- Holds a patient's shoe on the footplate of a walking machine, and beds a force-sensing insole. The same piece must fit left and right.
- Datum: the ankle axis, measured forward, and the footplate's top.
- Footplate: 110 wide, flat from -58 to 116, then curving up 16° on a 100 mm radius and running on straight for 52 to the toe.
- It has M3 threads on the centreline at -47, and at 0 and 98, 44 to each side.
- Insole: 94 wide, 3 thick, heel to toe. Its lead leaves sideways at 32, on the outer side of either foot.
- A 50 mm foot strap is riveted to each side, centred at 75.
- Up to 500 N presses down through the insole.
- Sweat and cleaning agents.
- 120 pieces a year, with no mould.

A cup with a long curved floor would need a costly mould, and 120 a year don't pay for one. I print it in PA12, which is tough and can be dyed.

The floor is 3 mm thick and runs on to the toe along the footplate's curve. The insole so lies on one even surface, and the plate underneath takes the 500 N. The five M3 heads sink into the floor and can't press on the sensor.

The walls are 3 mm and stand 100 mm apart inside. They are 62 mm high behind the heel and drop to 26 along the sides, so the shoe goes in easily but can't slip back.

Each side has two 4.2 mm rivet holes, 34 mm apart and 15 up, which keep the strap from pivoting. A 6 mm notch through both walls at 32 lets the lead out on either side, so the piece has no hand.

The part in CadQuery (millimetres):

```python
"""Heel cup. Its floor runs on to the toe, as the bed of the insole"""

import math
import cadquery as cq

FOOT_W = 110
INSOLE_T = 3
HEEL_X, BALL_X, TOE_R, TOE_SPRING, TOE_L = -3, 116, 100, 16, 52
CUP_HALF, CUP_WALL, CUP_FRONT, FOOT_STRAP_X, FOOT_RIVETS = 53, 3, 108, 75, [(-17, 15), (17, 15)]
CUP_SCREWS = [(HEEL_X - 44, 0), *[(x, y) for x in (0, 98) for y in (-44, 44)]]
CUP_FLOOR = 3
INSOLE_LEAD_X = 32
THREAD = {2.5: (0.45, 2.05, 2.9), 3: (0.5, 2.5, 3.4), 4: (0.7, 3.3, 4.5), 5: (0.8, 4.2, 5.5), 6: (1, 5, 6.6),
          8: (1.25, 6.8, 9), 10: (1.5, 8.5, 11)}
RIVET_HOLE = 4.2


def polar(radius, angle):
    return radius * math.cos(math.radians(angle)), radius * math.sin(math.radians(angle))


def cup_block(half, z):
    """A block with a round heel, standing on z."""
    return (
        cq.Workplane("XY", origin=(0, 0, z))
        .moveTo(HEEL_X, -half)
        .lineTo(CUP_FRONT, -half)
        .lineTo(CUP_FRONT, half)
        .lineTo(HEEL_X, half)
        .threePointArc((HEEL_X - half, 0), (HEEL_X, -half))
        .close()
        .extrude(62)
    )


def toe_point(radius, angle, flat=0.0):
    """A point on the toe's bend, or so far along the flat after it."""
    x, z = polar(radius, angle - 90)
    along, up = polar(flat, angle)
    return BALL_X + x + along, TOE_R + z + up


inside = 2 * (CUP_HALF - CUP_WALL)
cup = cup_block(CUP_HALF, 0).cut(cup_block(CUP_HALF - CUP_WALL, CUP_FLOOR))

# The walls' upper edge
above = (
    cq.Workplane("XZ", origin=(0, FOOT_W / 2, 0))
    .polyline([(-56, 66), (-30, 26), (CUP_FRONT - 6, 26), (CUP_FRONT + 12, -4), (CUP_FRONT + 12, 66)])
    .close()
    .extrude(FOOT_W)
    .edges("|Y")
    .filter(lambda e: 25 < e.Center().z < 27)
    .fillet(14)
)
cup = cup.cut(above)

# The floor, bent up at the toe
toe_flat = TOE_L - (FOOT_W - inside) / 2
top_r = TOE_R - CUP_FLOOR
floor = (
    cq.Workplane("XZ", origin=(0, inside / 2, 0))
    .moveTo(HEEL_X, 0)
    .lineTo(BALL_X, 0)
    .threePointArc(toe_point(TOE_R, TOE_SPRING / 2), toe_point(TOE_R, TOE_SPRING))
    .lineTo(*toe_point(TOE_R, TOE_SPRING, toe_flat))
    .lineTo(*toe_point(top_r, TOE_SPRING, toe_flat))
    .lineTo(*toe_point(top_r, TOE_SPRING))
    .threePointArc(toe_point(top_r, TOE_SPRING / 2), (BALL_X, CUP_FLOOR))
    .lineTo(HEEL_X, CUP_FLOOR)
    .close()
    .extrude(inside)
    .faces(">X")
    .edges("#Y")
    .fillet(toe_flat - 1)
)
cup = cup.union(floor)

# Slots through the walls for the insole's lead
cup = cup.cut(
    cq.Workplane("XY", origin=(INSOLE_LEAD_X, 0, CUP_FLOOR))
    .box(6, FOOT_W, INSOLE_T + 2, centered=(True, True, False))
)

# For ISO 10642 heads
cup = (
    cup.copyWorkplane(cq.Workplane("XY", origin=(0, 0, CUP_FLOOR)))
    .pushPoints(CUP_SCREWS)
    .cskHole(THREAD[3][2], 2 * 1.12 * 3, 90)
)

rivets = (
    cq.Workplane("XZ", origin=(FOOT_STRAP_X, CUP_HALF, 0))
    .pushPoints(FOOT_RIVETS)
    .circle(RIVET_HOLE / 2)
    .extrude(2 * CUP_HALF)
)

result = cup.cut(rivets)
```
